Two 46 mm robot cubes are joined at a 48 mm pitch by a connector made of two halves that meet in its mid-plane, the datum. This half plugs into a cube face with eight 4.8 mm holes at (±4, ±12) and (±12, ±4) mm, 8 mm deep, chamfered 0.45 mm at the mouth, tapering 0.6° a side, with a 30° catch step 6.8 mm down. Five double-ended spring pins, 1.0 mm across with a 1.5 × 0.6 mm collar centred on the mid-plane, cross at (0, 0), (0, 2.4), (3.4, 0), (−4.4, 0) and (0, −5.3). They reach contacts in a 12.3 mm recess, 1.5 mm deep. The other half has 2 mm dowels at (12, 4) and (−12, −4), and holes for dowels at (12, −4) and (−12, 4). It should go in with 20 N, hold 25 N, and fit every quarter turn; 30,000 a year.

The pitch leaves 2 mm between the cubes, so this half's plate is 1 mm thick. It is moulded in ABS, which is springy enough for snap pegs and welds to its partner.

Four hollow pegs, 4.7 mm across and 7.5 mm long, stand in a pinwheel, so any quarter turn fits. Each is slotted into two prongs with beads that snap behind the step. The narrowing hole bends them 0.07 mm at its mouth but 0.14 mm at the step, which makes pulling out harder than pushing in.

A round boss, 11.4 mm across and 1 mm high, supports the pins and stays 0.5 mm off the contacts. The outermost pin's hole breaks nearly 0.2 mm through the boss's side; there the 0.65 mm of plate under the counterbore still holds the pin all round. Counterbores 0.35 mm deep take half of each collar, so closing the halves traps the pins.

Two dowels and two holes line the halves up; the holes lie behind hollow pegs. Before welding, one ridge follows the rim and another rings the pins.

The part in CadQuery (millimetres):

```python
"""Connector lower half. Weld face on z = 0. The lower half (hand = 1) and the upper one differ in the hand of the pin holes.
It is drawn here as welded. As moulded (welded = False), the lower half has two energy directors, each in a trough that its melt fills."""

import math
import cadquery as cq

BRICK_PITCH = 8  # toy brick standard
HOLE_NEAR, HOLE_FAR = BRICK_PITCH / 2, 1.5 * BRICK_PITCH
HOLE_D = 4.8
PEG_D, PEG_L, PEG_TIP = HOLE_D - 0.1, 7.5, 0.2  # peg and hole taper alike, so the shank is guided all along
PEG_SLOT_W, PEG_SLOT_L = 1.5, 4.8
PEG_BORE, PEG_ROOT_R = 2.75, 0.4
BEAD_R, BEAD_AT, BEAD_LAND = 1.6, 7, 0.1  # a crescent at the tip of each prong
BEAD_TURN = 15  # away from the face's centre, so that shrinkage helps the bead out of the mould
CATCH, CATCH_PRELOAD, CATCH_ANGLE = 0.14, 0.04, 30
CATCH_SLOPE = math.tan(math.radians(CATCH_ANGLE))
STEP_DEPTH = BEAD_AT - (CATCH - CATCH_PRELOAD) / CATCH_SLOPE
PEGS = [
    cq.Location((0, 0, 0), (0, 0, 1), math.degrees(math.atan2(HOLE_NEAR, HOLE_FAR)) + turn)
    * cq.Location((math.hypot(HOLE_NEAR, HOLE_FAR), 0, 0))
    for turn in (0, 90, 180, 270)
]
PAD_R = 1.8
RING_PITCH = 1
RING_GAP = 0.25
RING_COUNT = 4
RING_R = [PAD_R + (k + 0.5) * RING_PITCH + RING_GAP / 2 for k in range(RING_COUNT)]
PINS = [(0, 0), (0, RING_R[0]), (RING_R[1], 0), (-RING_R[2], 0), (0, 0.1 - RING_R[3])]
PIN_HOLE_D = 1.1
PIN_FLANGE_D = 1.5
PIN_FLANGE_T = 0.6
BOSS_D, BOSS_H, BOSS_EDGE = 11.4, 1, 0.6
CORE_DRAFT = 0.6
FIT = 0.1
CORE_SLOPE = math.tan(math.radians(CORE_DRAFT))
LEAD_IN = 0.3
DIRECTOR_W, DIRECTOR_TIP, DIRECTOR_H = 0.5, 0.1, 0.4  # energy directors of the ultrasonic welds
TROUGH_W, TROUGH_DEPTH = 1.2, 0.1  # takes a director's melt between flat faces
CUBE = 46
LINK_W, LINK_R, LINK_EDGE = 34, 8, 0.8
LINK_T = (6 * BRICK_PITCH - CUBE) / 2  # each half; joined cubes stand on the brick grid
LINK_WELD_W, LINK_WELD_D, DOWEL_D = 31.4, 15, 2  # one weld along the rim and one round the pins
PIN_SEAT_D, PIN_SEAT_DEPTH = PIN_FLANGE_D + FIT, (PIN_FLANGE_T + FIT) / 2


def hole_r(depth):
    return HOLE_D / 2 - depth * CORE_SLOPE


def peg_slot():
    """The room between a peg's prongs. The mould draws its core, and the bore's, before the beads are stripped."""
    end, flare = PEG_SLOT_L - PEG_SLOT_W / 2 - PEG_L, PEG_SLOT_L * CORE_SLOPE
    return (
        cq.Workplane("YZ")
        .moveTo(PEG_SLOT_W / 2, end)
        .lineTo(PEG_SLOT_W / 2 + flare, -PEG_L)
        .lineTo(-PEG_SLOT_W / 2 - flare, -PEG_L)
        .lineTo(-PEG_SLOT_W / 2, end)
        .threePointArc((0, PEG_SLOT_L - PEG_L), (PEG_SLOT_W / 2, end))
        .close()
        .extrude(PEG_D, both=True)
    )


def peg():
    """Hollow slotted peg that hangs from z = 0; the beads of its two prongs catch behind the step of a hole."""
    root, lean = PEG_D / 2, PEG_L * CORE_SLOPE
    ramp, crest = PEG_L - BEAD_AT - BEAD_LAND, hole_r(STEP_DEPTH) + CATCH
    bead = (
        cq.Workplane("XZ")
        .polyline([
            (0, 2 * ramp - BEAD_AT),
            (0, -PEG_L),
            (BEAD_R - ramp * CATCH_SLOPE, -PEG_L),
            (BEAD_R, ramp - PEG_L),
            (BEAD_R, -BEAD_AT),
            (BEAD_R - 2 * ramp * CATCH_SLOPE, 2 * ramp - BEAD_AT),
        ])
        .close()
        .revolve(360, (0, 0, 0), (0, 1, 0))
        .translate((crest - BEAD_R, 0, 0))
    )
    arc_mid = PEG_ROOT_R * (1 - math.sqrt(0.5))
    part = (
        cq.Workplane("XZ")
        .moveTo(root + PEG_ROOT_R, 0)
        .lineTo(0, 0)
        .lineTo(0, -PEG_L)
        .lineTo(root - lean - PEG_TIP, -PEG_L)
        .lineTo(root - lean, PEG_TIP - PEG_L)
        .lineTo(root, -PEG_ROOT_R)
        .threePointArc((root + arc_mid, -arc_mid), (root + PEG_ROOT_R, 0))
        .close()
        .revolve(360, (0, 0, 0), (0, 1, 0))
    )
    for side in (1, -1):
        part = part.union(bead.rotate((0, 0, 0), (0, 0, 1), side * (90 - BEAD_TURN)))
    bore = cq.Solid.makeCone(PEG_BORE / 2, PEG_BORE / 2 - lean, PEG_L, pnt=cq.Vector(0, 0, -PEG_L))
    return part.cut(bore).cut(peg_slot())


def pin_boss():
    """Hangs from z = 0 round the spring pins, and enters the contact recess."""
    return cq.Workplane("XY").circle(BOSS_D / 2).extrude(-BOSS_H).faces("<Z").edges().fillet(BOSS_EDGE)


def ridge(width, radius, foot=DIRECTOR_W, tip=DIRECTOR_TIP, height=DIRECTOR_H):
    """Ridge that rises from z = 0 along a rounded square, or along a circle if the radius is half the width; an energy director unless it is sized otherwise."""

    def outline(across):
        if 2 * radius < width:
            return cq.Sketch().rect(width + across, width + across).vertices().fillet(radius + across / 2)
        return cq.Sketch().circle(radius + across / 2)

    outer, inner = [
        cq.Workplane("XY")
        .placeSketch(outline(side * foot), outline(side * tip).moved(cq.Location((0, 0, height))))
        .loft(ruled=True)
        for side in (1, -1)
    ]
    return outer.cut(inner)


hand = 1
welded = True

half = (
    cq.Workplane("XY")
    .rect(LINK_W, LINK_W)
    .extrude(-LINK_T)
    .edges("|Z")
    .fillet(LINK_R)
    .faces("<Z")
    .edges()
    .fillet(LINK_EDGE)
    .pushPoints([(HOLE_FAR, -HOLE_NEAR), (-HOLE_FAR, HOLE_NEAR)])  # dowels, which enter the holes behind two pegs of the other half
    .circle(DOWEL_D / 2)
    .extrude(LINK_T)
    .faces(">Z")
    .edges()
    .chamfer(LEAD_IN)
)

half = half.union(pin_boss().translate((0, 0, -LINK_T)))
link_peg = peg().translate((0, 0, -LINK_T)).val()
for place in PEGS:
    half = half.union(cq.Workplane(obj=link_peg.moved(place)))

half = (
    half.pushPoints([(HOLE_FAR, HOLE_NEAR), (-HOLE_FAR, -HOLE_NEAR)])
    .hole(DOWEL_D + FIT)
    .pushPoints([(x, hand * y) for x, y in PINS])
    .cboreHole(PIN_HOLE_D, PIN_SEAT_D, PIN_SEAT_DEPTH)
)

if not welded:
    for line in ((LINK_WELD_W, LINK_R - (LINK_W - LINK_WELD_W) / 2), (LINK_WELD_D, LINK_WELD_D / 2)):
        half = half.cut(ridge(*line, TROUGH_W, TROUGH_W, TROUGH_DEPTH).translate((0, 0, -TROUGH_DEPTH)))
        half = half.union(ridge(*line).translate((0, 0, -TROUGH_DEPTH)))

result = half
```
